The base segment of a robot thumb has an opening at its front, with a motor behind it. This part covers that side and is what gripped objects touch. Datum: the segment's lower pivot; y to the back, z along the thumb.

- Body underneath: 18 mm wide, from z 5.5 to 49.5. Its front runs in an arc through y -6.1 at the foot, -10.6 half way and -9.8 at the top, with edges rounded to 3.2 mm.
- Above z 49.5 the thumb's head is 18 mm wide, its front at y -9.5.
- Rear cover: 22 mm wide, meets this one at y 7.5.
- M1.6 threads in the body's flanks at y -3.2, z 7.8 on both sides, and at y -5.5, z 44.8 on the -x side only.
- Load: up to 50 N of gripping pressure.
- 200 a year, dry rooms.

It is a shallow trough that slips over the body from the front. The body and the rear cover set its inside and its 22 mm width, so what is left to choose is wall and edge.

The front wall is 1.2 mm thick and lies 0.2 mm off the body, so a firm grip is backed by the body wherever there is no opening. The side walls are 1.9 mm, because the screw heads sink 1 mm into them and 0.9 mm must remain underneath. Three screws hold it, where the threads are.

The front edges are rounded to 4.5 mm, since objects are gripped there. At the top the sides curve in from 22 mm almost to the head's 18 mm, so no sharp shoulder is left there to catch. The front cannot follow them to the head, because the body under it stands at y -9.8. It comes up to y -11.2, 1.7 mm proud of the head, and a square edge there would catch on gripped objects. So its top edge is rounded to 1.5 mm, round the corners too, which leaves 0.4 mm of the 1.2 mm wall at the very top, with the body close behind it. Between the head and the rounding 0.9 mm of step remains, where a thin edge can still catch.

It carries little, so 6061-T6 is enough. I mill it from solid: 200 a year of one curved shape does not call for a die.

CAD program (CadQuery, mm):

```python
"""Thumb inner cover."""

import cadquery as cq

GAP = 0.1  # play at the seam and below the head
HALF = 9  # half the width of a digit
COVER_Z, COVER_SEAM, COVER_X = (5.5, 49.5), 7.5, 11
COVER_FRONT = (-7.8, -12, -11.2)  # y at the cover's foot, middle and top
COVER_SCREWS = ((-3.2, 7.8), (-5.5, 44.8))  # the upper one is on the far side only


def cover_block(half_width, seam, inset=0):
    """The space between the arc of the cover, from foot to top, and the seam."""
    foot, top = COVER_Z
    y_foot, y_middle, y_top = COVER_FRONT
    return (
        cq.Workplane("YZ")
        .moveTo(y_foot + inset * 1.2, foot)
        .threePointArc((y_middle + inset, (foot + top) / 2), (y_top + inset, top))
        .lineTo(seam, top)
        .lineTo(seam, foot)
        .close()
        .extrude(half_width, both=True)
    )


def hole(d, at, side, depth):
    """A cylinder that runs outwards along x."""
    return cq.Workplane("YZ", origin=at).circle(d / 2).extrude(side * depth)


top = COVER_Z[1]
seam = COVER_SEAM - GAP

room = cover_block(HALF + 0.12, seam + 1, 1.2).edges("%CIRCLE").fillet(3.1)

cover = cover_block(COVER_X, seam).edges("%CIRCLE").fillet(4.5)
# the front's top edge stands proud of the head; the rounding runs on round the corners
cover = cover.edges(cq.selectors.NearestToPointSelector((0, COVER_FRONT[2], top))).fillet(1.5)

# rounds over up to the head
shoulder = (
    cq.Workplane("XZ", origin=(0, 40, 0))
    .moveTo(COVER_X + GAP, 0)
    .lineTo(COVER_X + GAP, top - 5.5)
    .threePointArc((COVER_X - 0.3, top - 2.6), (HALF + 0.6, top - GAP))
    .lineTo(-HALF - 0.6, top - GAP)
    .threePointArc((-COVER_X + 0.3, top - 2.6), (-COVER_X - GAP, top - 5.5))
    .lineTo(-COVER_X - GAP, 0)
    .close()
    .extrude(60)
)
cover = cover.intersect(shoulder).cut(room)

for (y, z), sides in zip(COVER_SCREWS, ((-1, 1), (-1,))):
    for side in sides:
        cover = cover.cut(hole(1.8, (side * 8, y, z), side, 4))
        cover = cover.cut(hole(2.7, (side * (HALF + 1), y, z), side, 2))

result = cover
```
